A frameless motor's magnet ring has to be carried on a shaft that is much thinner than the ring's bore. Design the piece between them. The ring is 26 inside, 33.8 outside and 18 long. The shaft's seat is knurled, 12.02 in diameter and 20 long, and begins at a shoulder of 14 diameter. The ring must start 2 beyond that shoulder, so that it is centred in the stator.

Torque is 0.42 N m running and 0.57 N m at peak, in both directions, at up to 1650 rpm. The air gap is only 0.6 a side, so the ring has to run true. Around it is dry air in a sealed housing; the stator's bore is 35. Allow for twenty a year.

Concentricity decides this one: with 0.6 mm of air gap, bore and outside must share an axis. Both are turned in one chucking from 6061-T6, which is light and soft enough for the shaft's knurl to bite.

The body is 25.97 across and 20 long, which leaves 0.03 for adhesive under the ring. At peak the bond carries 570 / 13 = 44 N over π × 26 × 18 = 1470 mm², or 0.03 MPa, so no key is needed. The 12 mm bore is pressed on the 12.02 seat.

A collar 29 across and 2 thick rests on the shaft's shoulder. The ring is pushed against it, which sets its position without a gauge, and the collar stays well inside the stator's bore. Chamfers of 0.5 at the collar end of the bore and at the free end of the body start both fits.

The model, in build123d:

```python
"""Rotor hub."""

from build123d import *

UP = (Align.CENTER, Align.CENTER, Align.MIN)
EDGE = 0.5  # edge break and lead-in
MAGNET_L = 18
HUB_D, HUB_BORE, HUB_COLLAR_D, HUB_COLLAR = 25.97, 12, 29, 2
HUB_L = MAGNET_L + HUB_COLLAR


def circles(part, radius, z):
    return [e for e in part.edges().filter_by(GeomType.CIRCLE) if abs(e.radius - radius) < 0.01 and abs(e.arc_center.Z - z) < 0.01]


with BuildPart() as hub:
    Cylinder(HUB_COLLAR_D / 2, HUB_COLLAR, align=UP)
    Cylinder(HUB_D / 2, HUB_L, align=UP)
    Hole(HUB_BORE / 2)
    chamfer(circles(hub.part, HUB_D / 2, HUB_L) + circles(hub.part, HUB_BORE / 2, 0), EDGE)

result = hub.part
```
